Design the upright that joins the steering crown to the rocking axle of the nose wheels; one stands in front of the axle and one behind. The pivot axis is the datum. The crown's underside is 265.5 mm above it, and the crown is 100 mm wide. A 20 mm pin comes through from outside, with a 46 mm flange held by three M5 on a 34 mm circle. A 10 mm rib, 23 mm deep, stands on the inner face from 51.5 mm up to the crown. On the rocking part opposite, a 13 mm screw head sits 34 mm above the pivot and must be stopped at 3 degrees each way. The tyres begin 74 mm to either side. A pin brings 3.0 kN vertically. In braking, one upright alone takes 1.0 kN along the pin.

Push along the pin is the hard case, because it bends the plate the weak way: 1.0 kN × 265.5 mm = 266 N m at the crown. A 10 mm plate at the full 100 mm width, with the rib on it, sees about 95 MPa there. S355 bears that well.

The moment falls toward the pin, so the plate tapers to 56 mm round the eye, with 20 mm corners. This also keeps it well off the tyres.

It is cut by laser and welded to the crown. Only then is the 20 mm pin seat reamed, in line with the other upright, and the three M5 threads are cut. The pin's flange screws straight into the plate and needs no nuts inside.

The tilt stop is a plain 16.6 mm hole round the screw head: 1.8 mm of play at 34 mm radius is 3 degrees.

CAD program (FreeCAD, mm):

```python
"""Steering leg."""

import math

import FreeCAD as App
import Part
from FreeCAD import Vector

THICK = 15
WHEEL_D = 125
AXLE_Z = WHEEL_D / 2
ROCK_STOP_R = 34
ROCK_STOP_HOLE = 16.6
PIN_D = 20
PIN_CIRCLE = 34
STEER_T, STEER_W, STEER_EYE = 10, 100, 28
CROWN_Z, CROWN_T = 343, THICK


def ring(diameter, count, start=0):
    """Points evenly spaced on a bolt circle."""
    return [(diameter / 2 * math.cos(a), diameter / 2 * math.sin(a)) for a in (math.radians(start + 360 * k / count) for k in range(count))]


PIN_BOLTS = ring(PIN_CIRCLE, 3, 30)


def holes(points, diameter, depth):
    return [Part.makeCylinder(diameter / 2, depth, Vector(x, y, 0)) for x, y in points]


top, half = CROWN_Z - CROWN_T - AXLE_Z, STEER_W / 2
corners = [(half, top), (-half, top), (-STEER_EYE, -STEER_EYE), (STEER_EYE, -STEER_EYE)]
profile = Part.makePolygon([Vector(x, y, 0) for x, y in [*corners, corners[0]]])
leg = Part.Face(profile).extrude(Vector(0, 0, STEER_T))

eye_edges = [e for e in leg.Edges if abs(e.Length - STEER_T) < 1e-6 and e.CenterOfMass.y < 0]
leg = leg.makeFillet(20, eye_edges)

leg = leg.cut(
    holes([(0, 0)], PIN_D, STEER_T)
    + holes(PIN_BOLTS, 5, STEER_T)
    + holes([(0, ROCK_STOP_R)], ROCK_STOP_HOLE, STEER_T)
)

result = leg
Part.show(result)
```
